Two of these pins carry the folding pull handle of a plug-in power unit, one at each end of its hinge. Lengths run from the outer face of the fixed ear.
- Fixed zinc ear, 2.8 thick, hole 2.5. The pin must stay fast in it.
- The handle's zinc knuckle starts at 3.05, is 5.2 long with a hole of 2.5, and floats 0.25 either way. It must turn freely through 90 degrees, and the pin may not stand out of its far end.
- Outside the ear 2.1 mm is free.
- Each pin takes 65 N across its axis in a 100 N pull, and 225 N when the open handle is shoved sideways.
- Indoor air, occasional use.
- 400,000 a year.

One end must grip and the other must turn, in holes of the same size. I use C10C steel, cold headed in two blows, then knurled and zinc plated; at 400,000 a year that avoids turning.

The neck is knurled to 2.58 over 2.5 mm and presses into the ear. The rest is a plain journal of 2.42, with 0.08 play in the knuckle. The pin is 8 long under its head, so its tip is at most flush with the knuckle's far end, and its edge is chamfered for entry. The domed head, 4.4 x 1.5, sets the depth.

With the knuckle floated away, the load sits 2.85 from the ear. 65 N then gives 133 MPa in the journal. The 225 N shove gives about 460 MPa. Headed C10C yields at about 300 to 400, so the journal would stay bent. Before the pin is made, its steel must change to 23MnB4, quenched and tempered to class 8.8 after knurling; that yields at 640, 1.4 times the stress. The shove still needs a test.

The model, in CadQuery:

```python
"""Hinge pin."""

import math

import cadquery as cq

PIN_HOLE, PIN_L, PIN_HEAD = 2.5, 8, (4.4, 1.5)
KNURL_D, KNURL_L, JOURNAL_D = PIN_HOLE + 0.08, 2.5, PIN_HOLE - 0.08  # the pin is fast in the ear, and the handle turns on its plain end
EAR_T = 2.8


def pin_profile():
    """From the middle of the head to the tip, as (radius, z)."""
    return [(0, PIN_HEAD[1]), (PIN_HEAD[0] / 2, 0.3), (PIN_HEAD[0] / 2, 0), (KNURL_D / 2, 0), (KNURL_D / 2, -KNURL_L), (JOURNAL_D / 2, -EAR_T),
            (JOURNAL_D / 2, 0.4 - PIN_L), (JOURNAL_D / 2 - 0.2, -PIN_L), (0, -PIN_L)]


top, rim, *shank = pin_profile()

# the domed head is a sphere centred on the pin's axis
dome_h = top[1] - rim[1]
dome_r = (rim[0] ** 2 + dome_h ** 2) / (2 * dome_h)
half_angle = math.asin(rim[0] / dome_r) / 2
dome_mid = (dome_r * math.sin(half_angle), top[1] - dome_r * (1 - math.cos(half_angle)))

result = (
    cq.Workplane("XZ")
    .moveTo(*top)
    .threePointArc(dome_mid, rim)
    .polyline(shank, includeCurrent=True)
    .close()
    .revolve(360, (0, 0, 0), (0, 1, 0))
)
```
